Analysts look through this wall of a heated water bath to watch tablets dissolve, so it must stay clear at 37 °C with 170 mm of water behind it, even with the deck off for cleaning. Its outer face is flush with the front of a 910 × 200 mm acrylic floor; 189 mm above the floor lies a removable deck, held by M3 screws at mid-length and 420 mm to either side, 4 mm behind that outer face. Two end walls, 184 mm long, butt against its inner face, and production is 200 a year.

Clear acrylic matches the floor, so the joints can be cemented and both pieces expand alike as the bath warms. The wall is a plain 910 × 189 mm rectangle, routed from 8 mm sheet and polished.

The bare wall with the deck off is the worst case. As a cantilever from the floor it sees 9,810 × 0.17³ / 6 = 8 N m per metre of length. In 8 mm that is 6 × 8 / 0.008² = 0.75 MPa at the cemented foot, a low stress for acrylic under steady load.

The thickness also suits the deck screws: their line, 4 mm from the outer face, runs down the middle of the edge. The three M3 threads are cut straight into the acrylic, 10 mm deep, so that the soft material has a long engagement and no metal insert stands in the vapour.

The model, in build123d:

```python
"""Bath front, drawn lying down: its inner face is z = 0, y points up the wall, and the origin is at mid-length and mid-height, so the floor is at y = -94.5."""

from build123d import *

COARSE = {2: 0.4, 3: 0.5, 4: 0.7, 5: 0.8, 6: 1, 8: 1.25, 10: 1.5}  # ISO 261 pitches
BASE_H = 30
BASE_Z = 40
BASE_TOP = BASE_Z + BASE_H
BATH_W = 910
BATH_T = 8
PAD_T = 5
DECK_TOP = 280
BATH_Z = BASE_TOP + PAD_T
WALL_Z = BATH_Z + BATH_T
WALL_H = DECK_TOP - BATH_T - WALL_Z
DECK_SCREW_XS, DECK_TAP = (-420, 0, 420), 10  # the deck comes off for cleaning
UP = (0, 0, 1)
RIGHT = (1, 0, 0)
AFT = (0, 1, 0)
LOW, HIGH = (Align.CENTER, Align.CENTER, Align.MIN), (Align.CENTER, Align.CENTER, Align.MAX)


def at(x, y, z, axis=UP, turn=0):
    """A place whose z points along axis, turned about it."""
    return Plane((x, y, z), AFT if abs(axis[0]) > 0.5 else RIGHT, axis).location * Rot(0, 0, turn)


def drill(places, d, depth):
    """Holes that run from each place along its -z."""
    with Locations(*places):
        Cylinder(d / 2, depth, align=HIGH, mode=Mode.SUBTRACT)


def pilot_depth(m, depth):
    return depth + 3 * COARSE[m]


def tap_blind(places, m, depth):
    drill(places, m, depth)
    drill(places, m - COARSE[m], pilot_depth(m, depth))


DECK_TAPS = [at(x, WALL_H / 2, BATH_T / 2, AFT) for x in DECK_SCREW_XS]

with BuildPart() as wall:
    Box(BATH_W, WALL_H, BATH_T, align=LOW)
    tap_blind(DECK_TAPS, 3, DECK_TAP)

result = wall.part
```
